This part is the moving work surface of a soldering robot. It sits on a slide and carries exchangeable part fixtures. Datum: the middle of the slide, level with the tops of its two risers; x across, y to the rear.

- Risers: x = ±53 to ±65, y = ±55. They have M5 threads at (±59, ±42) and 5 mm dowels at (±59, 0) that stand 6 mm proud. The dowels' spacing scatters slightly.
- Fixtures locate on two 5 mm dowels that this part holds, at (0, −220) and (0, 40). They take M4 screws on a 40 mm grid: x = ±20 and ±60, y = −220 to 100. They lie flat on top.
- Load: 80 N, centred at y = −60. An iron presses with 10 N as far forward as y = −150.
- A fixed box stands 88 mm from the centreline, and a cover 6 mm below the risers' tops.
- Indoors, with solder splashes.
- 600 a year.

Fixtures need a flat face with threads and dowels in fixed places, so I mill the table from 6061 tooling plate. It is 170 × 370 × 8 mm and reaches from y = −245 to 125, which holds the whole grid and leaves 3 mm to the box.

Eight millimetres is stiff enough. Ten newtons at y = −150 act 95 mm ahead of the risers: 10 × 95³ / (3 × 69,000 × 7,253) = 0.006 mm.

The four M5 heads are sunk 5.2 mm, so that fixtures lie flat over them; 2.8 mm stays under each head. One riser dowel enters a reamed hole. The other enters a slot along x, 0.04 mm wider than the dowel's nominal size, which stops rotation and takes up the scatter in spacing. The grid is tapped right through, so solder crumbs can be pushed out below, except at the four holes over the risers.

The model, in FreeCAD:

```python
"""Table. x and y are the brief's, but z = 0 lies 37 mm below the risers' tops, so the underside is at z = 37."""

import FreeCAD as App
import Part
from FreeCAD import Vector

CLEARANCE = {2: 2.4, 3: 3.4, 4: 4.5, 5: 5.5, 6: 6.6, 8: 9}
COUNTERBORE = {2: 4.3, 3: 6.2, 4: 7.5, 5: 9.5, 6: 11, 8: 14}
PIN_SLIP = 0.02
PIN_SLOT_PLAY, PIN_SLOT_TRAVEL = 0.04, 1  # of two dowels far apart, the second stands in a slot that points at the first


def both(half):
    return (-half, half)


def grid(us, vs):
    return [(u, v) for u in us for v in vs]


def row(count, pitch, middle=0):
    return [middle + (k - (count - 1) / 2) * pitch for k in range(count)]


RISER_X, RISER_H = (53, 65), 37
TABLE_SIZE, TABLE_T, TABLE_Y, TABLE_PITCH = (170, 370), 8, -60, 40  # M4 holes on a 40 grid
TABLE_TOP = RISER_H + TABLE_T
TABLE_SCREWS = grid(both(sum(RISER_X) / 2), both(42))
TABLE_PINS = grid(both(sum(RISER_X) / 2), [0])
FIXTURE_PINS = grid([0], (-220, 40))  # on the table's middle line


def drill(places, d, depth):
    return [Part.makeCylinder(d / 2, depth, Vector(x, y, TABLE_TOP), Vector(0, 0, -1)) for x, y in places]


def clear(places, m, depth):
    return drill(places, CLEARANCE[m], depth)


def tap(places, m, depth):
    """A thread that runs through."""
    return drill(places, m, depth)


def counterbore(places, m, sink, depth):
    return drill(places, COUNTERBORE[m], sink) + clear(places, m, depth)


def slot(places, width, travel, depth):
    r, h = width / 2, travel / 2
    slots = []
    for x, y in places:
        a = Vector(x - h, y - r, TABLE_TOP)
        b = Vector(x + h, y - r, TABLE_TOP)
        c = Vector(x + h, y + r, TABLE_TOP)
        d = Vector(x - h, y + r, TABLE_TOP)
        wire = Part.Wire([
            Part.LineSegment(a, b).toShape(),
            Part.Arc(b, Vector(x + h + r, y, TABLE_TOP), c).toShape(),
            Part.LineSegment(c, d).toShape(),
            Part.Arc(d, Vector(x - h - r, y, TABLE_TOP), a).toShape(),
        ])
        slots.append(Part.Face(wire).extrude(Vector(0, 0, -depth)))
    return slots


def hole_and_slot(places, d, depth):
    """For two dowels in a row along x: the hole locates the piece, and the slot only keeps it from turning."""
    return drill(places[:1], d + PIN_SLIP, depth) + slot(places[1:], d + PIN_SLOT_PLAY, PIN_SLOT_TRAVEL, depth)


table = Part.makeBox(*TABLE_SIZE, TABLE_T, Vector(-TABLE_SIZE[0] / 2, TABLE_Y - TABLE_SIZE[1] / 2, RISER_H))
table = table.makeFillet(5, [e for e in table.Edges if abs(e.Length - TABLE_T) < 1e-6])
table = table.cut(tap(grid(row(4, TABLE_PITCH), row(9, TABLE_PITCH, TABLE_Y)), 4, TABLE_T))
table = table.cut(counterbore(TABLE_SCREWS, 5, 5.2, TABLE_T))
table = table.cut(hole_and_slot(TABLE_PINS, 5, TABLE_T))
table = table.cut(drill(FIXTURE_PINS, 5, TABLE_T))

result = table.removeSplitter()
Part.show(result)
```
